A carrying handle sits on a 200 mm underwater hull that must not be drilled. Sheet bands 1.5 mm thick go round the hull, and their two ends turn up side by side at the top. Design the piece that lies against each end, draws the band tight and holds the handle's leg.

Heights are from the hull's axis, y from the plane between the ends. Each end is 16 mm wide, lies between y = 2 and 3.5, and rises to 112 mm. Its bend has a radius of 2.5 mm about y = 6, height 103.8. Two 3.4 mm holes pass through it at 107.5 mm, 4 mm each side of its middle. The leg's 4.5 mm hole comes in sideways at 119 mm. The leg leaves a pocket 16.4 mm square, up to 125 mm. Up to 111 mm it is wider in y, 20.4 mm, for screw heads.

The band needs about 500 N of tension; each piece may carry 130 N upward. Salt water. 240 a year.

Two of these pieces face each other and work as levers. Their heads meet at y = 0 from 117 mm up, and two M3 screws pull them together below, at 107.5 mm. At 0.25 N m each screw gives about 417 N. About the heel the band gets 2 × 417 × 9.5 / 16.25 = 490 N.

One shape serves both sides: it has a clearance hole on one side of the middle and an M3 thread on the other, so a lug turned round meets its twin.

The toe is rounded to 2.5 mm to lie in the band's bend. Above the band's end the lug steps inward over a 45° ramp with a 3.5 mm fillet, which just clears the sheet at 112 mm. The lower part is 4.5 mm thick, one and a half diameters of M3 thread. The head is 8 mm thick for the handle's M4.

I mill it from 6061-T6, 16 mm wide, and anodise it against the sea.

The part in CadQuery (millimetres):

```python
"""Band lug."""

from math import sqrt
import cadquery as cq

HULL_R = 100
BAND_SHEET = 1.5
BAND_BEND_R = 2.5
EAR_Y = 2
EAR_WIDTH = 16
LUG_Y, LUG_HEEL, LUG_TOP = 8, 117, 124  # two lugs lie in the ears' bends and rock on their heels
DRAW_SCREW_X, DRAW_SCREW_Z = 4, 107.5  # 0.25 N m on each of two screws draws a band to 500 N
LEG_SCREW_Z = 119
CLEAR = {3: 3.4, 4: 4.5, 5: 5.5, 6: 6.6}

BAND_BEND_CENTRE = (EAR_Y + BAND_SHEET + BAND_BEND_R, sqrt((HULL_R + BAND_SHEET + BAND_BEND_R) ** 2 - (EAR_Y + BAND_SHEET + BAND_BEND_R) ** 2))

ear, foot, ramp = EAR_Y + BAND_SHEET, BAND_BEND_CENTRE[1] - BAND_BEND_R, LUG_HEEL - EAR_Y - BAND_SHEET

# clearance hole and M3 thread for the draw screws, M4 thread for the leg screw
lug_holes = (
    cq.Workplane("XZ", origin=(0, LUG_Y + 1, 0))
    .moveTo(DRAW_SCREW_X, DRAW_SCREW_Z).circle(CLEAR[3] / 2)
    .moveTo(-DRAW_SCREW_X, DRAW_SCREW_Z).circle(3 / 2)
    .moveTo(0, LEG_SCREW_Z).circle(4 / 2)
    .extrude(LUG_Y + 2)
)

lug = (
    cq.Workplane("YZ", origin=(-EAR_WIDTH / 2, 0, 0))
    .polyline([(ear, foot), (LUG_Y, foot), (LUG_Y, LUG_TOP), (0, LUG_TOP), (0, LUG_HEEL), (ear, ramp)])
    .close()
    .extrude(EAR_WIDTH)
    .edges(cq.selectors.NearestToPointSelector((0, ear, foot)))
    .fillet(BAND_BEND_R)
    .edges(cq.selectors.NearestToPointSelector((0, ear, ramp)))
    .fillet(3.5)
    .cut(lug_holes)
)

result = lug
```
